The electronics in the robot's base sit on one tray that can be taken out through the rear, 354 mm wide. Please design it; 500 a year.

Datum: the centreline (left is plus) and the front pair of posts. The posts have M5 threads at ±50, 0 and at ±62, 240 back. On top go:
- servo driver, 150 x 97, centre -35, 60; M4 from below on 136 x 70
- navigation computer, 110 x 110, centre -85, 168; M4 on 75 x 75
- power board, 160 x 115, centre 62, 173; M3 on 150 x 105, plus one midway on each long side
- motion board, 60 x 80, centre 82, 60; M3 on 50 x 70

The boards need at least 7 mm of air below. Two 8 mm motor cables rise behind the tray at ±140 and must be held there; their clips' M4 screws sit at ±129, 12 up. The load is about 1.5 kg, with bumps from thresholds.

A light load over a 240 mm span suits a folded tray of 2 mm 5052 aluminium, laser-cut so that all the hole patterns come out true to each other. It stays uncoated in the dry interior.

The units reach 142 mm from the centreline at most, so the tray is 296 wide: 6 mm to spare, and it passes the rear opening easily. It runs from 15 ahead of the front posts to 255 behind. Front and rear edges turn up by 20 mm. These rims stiffen it across, where the posts stand close together and the sides overhang, and the rear one also carries the motor cables' clips, on two pressed-in M4 nuts.

Driver and computer are screwed from below through eight 4.5 mm holes. The boards stand on ten pressed-in 10 mm standoffs, which leave 8 mm of air above the sheet, and come off from above. Four 5.5 mm holes fix the tray to its posts.

The part in build123d (millimetres):

```python
"""Shelf. The origin is on the centreline, 40 behind the front posts, at the underside of the sheet; +x is left, +y runs to the rear."""

import math
from build123d import *

SIDES = (1, -1)  # left, right
CLEAR = {3: 3.4, 4: 4.5, 5: 5.5, 6: 6.6}  # clearance holes, ISO 273
CLINCH_HOLE = {3: 4.2, 4: 5.4, 5: 6.4, 6: 8.7}  # for self-clinching nuts and standoffs
SHEET = 2
SHELF_X, SHELF_Y0, SHELF_Y1, SHELF_RIM = 148, -55, 215, 20
PILLARS = [(50, -40), (62, 200)]
DRIVER_AT = (-35, 20)
DRIVER_SCREWS = (136, 70)
COMPUTER_AT = (-85, 128)
COMPUTER_SCREWS = (75, 75)
BOARD_INSET = 5
POWER_BOARD = (160, 115)
POWER_AT = (62, 133)
MOTION_BOARD, MOTION_AT = (60, 80), (82, 20)
CLIP_X = 140
CLIP_Z = 12
CLIP_REACH = 11


def tan(a):
    return math.tan(math.radians(a))


def both(points):
    """Each point and its mirror image in x, the left ones first."""
    return [(s * x, *rest) for s in SIDES for x, *rest in points]


def grid(size, at=(0, 0)):
    """The corners of a rectangle."""
    return [(at[0] + s * size[0] / 2, at[1] + t * size[1] / 2) for s in SIDES for t in SIDES]


def board_holes(size, at=(0, 0)):
    """One at each corner, and on a long board two in the middle."""
    span = [side - 2 * BOARD_INSET for side in size]
    return grid(span, at) + [(at[0], at[1] + s * span[1] / 2) for s in SIDES if span[0] > 120]


def folded(points, t, plane, r=None):
    """Section of a folded sheet: one face runs through the points, the metal lies on their left, r is the inside radius."""
    r, p = r or t, [Vector(*q) for q in points]
    ways = [(b - a).normalized() for a, b in zip(p, p[1:])]
    left = [Vector(-w.Y, w.X) for w in ways]
    edges = [Edge.make_line(p[0], p[0] + left[0] * t), Edge.make_line(p[-1], p[-1] + left[-1] * t)]
    for depth in (0, t):
        at = p[0] + left[0] * depth
        for k, (before, after) in enumerate(zip(ways, ways[1:])):
            back = (r + t * (before.cross(after).Z > 0)) * tan(before.get_angle(after) / 2)
            a, b = p[k + 1] - before * back + left[k] * depth, p[k + 1] + after * back + left[k + 1] * depth
            edges += [Edge.make_line(at, a), Edge.make_tangent_arc(a, before, b)]
            at = b
        edges.append(Edge.make_line(at, p[-1] + left[-1] * depth))
    return plane * Face(Wire(edges))


def holes(d, places, plane=Plane.XY, reach=10):
    """Holes through all that lies within reach of the plane."""
    with Locations(*[plane * Pos(*p) for p in places]):
        Cylinder(d / 2, 2 * reach, mode=Mode.SUBTRACT)


SHELF_STANDOFFS = board_holes(POWER_BOARD, POWER_AT) + board_holes(MOTION_BOARD, MOTION_AT)
CLIP_SCREWS = both([(CLIP_X - CLIP_REACH, CLIP_Z)])
UNIT_SCREWS = grid(DRIVER_SCREWS, DRIVER_AT) + grid(COMPUTER_SCREWS, COMPUTER_AT)

with BuildPart() as shelf:
    extrude(folded([(SHELF_Y0, SHELF_RIM), (SHELF_Y0, 0), (SHELF_Y1, 0), (SHELF_Y1, SHELF_RIM)], SHEET, Plane.YZ), SHELF_X, both=True)
    holes(CLEAR[5], both(PILLARS))
    holes(CLEAR[4], UNIT_SCREWS)
    holes(CLINCH_HOLE[3], SHELF_STANDOFFS)
    holes(CLINCH_HOLE[4], CLIP_SCREWS, Plane.XZ.offset(-SHELF_Y1))

result = shelf.part
```
